- Carries a belt pulley and passes its torque to a spindle that slides up and down inside.
- Datum: underside of the lower bearing, upward positive.
- Two 6007 bearings in the machine's head, at 0 to 14 and 22 to 36 mm, with a spacer between.
- Pulley: hub from 55 to 87 mm, 38 mm bore, keyway for a 6 x 6 x 22 key, held by an M30x1.5 nut 10 mm high.
- Spindle: 21.96 mm, four grooves 6 mm wide, 16.6 mm across their floors. At its highest the grooves reach full width at -4 mm; at its lowest its end is at 35 mm.
- A nut on the spindle rises to -9 mm, and the spindle's 25 mm shoulder, on which it is screwed, to -8 mm.
- 40 N·m, with about 800 N of belt pull at 111 mm. Up to 2,975 rpm.
- 1,500 a year.

Belt pull acts well above the bearings, so the sleeve is a stout tube. At the upper bearing's edge, 800 x 75 / 3,440 = 17 MPa.

It runs from -6 to 98 mm, 3 mm clear of the rising nut and 2 mm clear of the spindle's shoulder. Both bearings sit on a ground 35.01 mm seat, between a circlip below and a 43 mm collar above. The collar's other face carries the pulley. The pulley's seat is 28 mm long under a 32 mm hub, so the nut bears on the hub and not on the step.

Four teeth inside fit the spindle's grooves, from -3 to 44 mm. At full stroke 38 mm still engages, at about 14 MPa. Above the teeth the bore opens to 23 mm, which clears the spindle and lets the broach pass. A countersunk mouth below keeps the teeth off the closed ends of the grooves.

C45 is strong enough unhardened: turned, milled for the key, broached, then ground.

The model, in FreeCAD:

```python
"""Drive sleeve. z = 0 is its lower end, 6 mm below the brief's datum.

SLEEVE_BEARINGS, SLEEVE_Z and PULLEY_Z are heights above the underside of the machine's head.
"""

import math

import FreeCAD as App
import Part
from FreeCAD import Vector

K5 = 0.01
SLEEVE_BEARINGS = (217, 239)
SPLINE_D = 22
SPLINE_BORE = 18
SPLINE_W = 6
SPLINE_L = 50
SLEEVE_Z, SLEEVE_SEAT, SLEEVE_L, KEY = 211, 38, 104, (6, 22)
PULLEY_Z = 272
PULLEY_HUB = 32

SLEEVE_SHOULDER, SLEEVE_CLIP = PULLEY_Z - SLEEVE_Z, SLEEVE_BEARINGS[0] - SLEEVE_Z
SLEEVE_COLLAR = SLEEVE_BEARINGS[1] + 14 - SLEEVE_Z
SLEEVE_SEAT_END = SLEEVE_SHOULDER + PULLEY_HUB - 4
# (diameter, z) from the bottom up; both ends are chamfered
SLEEVE_OUTSIDE = [
    (33 + K5, 0),
    (35 + K5, 1),
    (35 + K5, SLEEVE_COLLAR),
    (43, SLEEVE_COLLAR),
    (43, SLEEVE_SHOULDER),
    (SLEEVE_SEAT - 0.02, SLEEVE_SHOULDER),
    (SLEEVE_SEAT - 0.02, SLEEVE_SEAT_END),
    (30, SLEEVE_SEAT_END),
    (30, SLEEVE_L - 1),
    (28, SLEEVE_L),
]
SLEEVE_BORE, SLEEVE_MOUTH = 23, (1.5, 3)  # the countersunk mouth keeps the splines off the ends of the spindle's grooves
SLEEVE_INSIDE = [
    (SLEEVE_BORE, 0),
    (SLEEVE_BORE, SLEEVE_MOUTH[0]),
    (SPLINE_BORE, SLEEVE_MOUTH[1]),
    (SPLINE_BORE, SPLINE_L),
    (SLEEVE_BORE, SPLINE_L),
    (SLEEVE_BORE, SLEEVE_L),
]
SLEEVE_GROOVE = (33, SLEEVE_CLIP - 1.6, SLEEVE_CLIP)  # DIN 471
KEY_Z, KEY_FLOOR = SLEEVE_SHOULDER + 15, SLEEVE_SEAT / 2 - 3.5

profile = [Vector(d / 2, 0, z) for d, z in SLEEVE_OUTSIDE + SLEEVE_INSIDE[::-1]]
sleeve = Part.Face(Part.makePolygon(profile + profile[:1])).revolve(
    Vector(0, 0, 0), Vector(0, 0, 1), 360
)

groove_d, groove_low, groove_high = SLEEVE_GROOVE
groove_base = Vector(0, 0, groove_low)
groove = Part.makeCylinder(50, groove_high - groove_low, groove_base).cut(
    Part.makeCylinder(groove_d / 2, groove_high - groove_low, groove_base)
)

# The spaces between the four splines, rounded at the roots
spline_w = SPLINE_W - 0.1
spline = Part.makeBox(8, spline_w, SPLINE_L, Vector(SPLINE_D / 2 - 4, -spline_w / 2, 0))
splines = [spline.rotated(Vector(0, 0, 0), Vector(0, 0, 1), a) for a in (0, 90, 180, 270)]
spline_spaces = Part.makeCylinder(SPLINE_D / 2 + 0.45, SPLINE_L).cut(splines)
roots = [
    e
    for e in spline_spaces.Edges
    if e.BoundBox.ZLength > SPLINE_L / 2
    and math.hypot(e.CenterOfMass.x, e.CenterOfMass.y) > 10
]
spline_spaces = spline_spaces.makeFillet(0.5, roots)

key_r = KEY[0] / 2
key_low, key_high = KEY_Z - KEY[1] / 2, KEY_Z + KEY[1] / 2
a = Vector(KEY_FLOOR, -key_r, key_low + key_r)
b = Vector(KEY_FLOOR, key_r, key_low + key_r)
c = Vector(KEY_FLOOR, key_r, key_high - key_r)
d = Vector(KEY_FLOOR, -key_r, key_high - key_r)
key_outline = Part.Wire(
    [
        Part.Arc(a, Vector(KEY_FLOOR, 0, key_low), b).toShape(),
        Part.LineSegment(b, c).toShape(),
        Part.Arc(c, Vector(KEY_FLOOR, 0, key_high), d).toShape(),
        Part.LineSegment(d, a).toShape(),
    ]
)
keyway = Part.Face(key_outline).extrude(Vector(5, 0, 0))

result = sleeve.cut(groove).cut(spline_spaces).cut(keyway).removeSplitter()
Part.show(result)
```
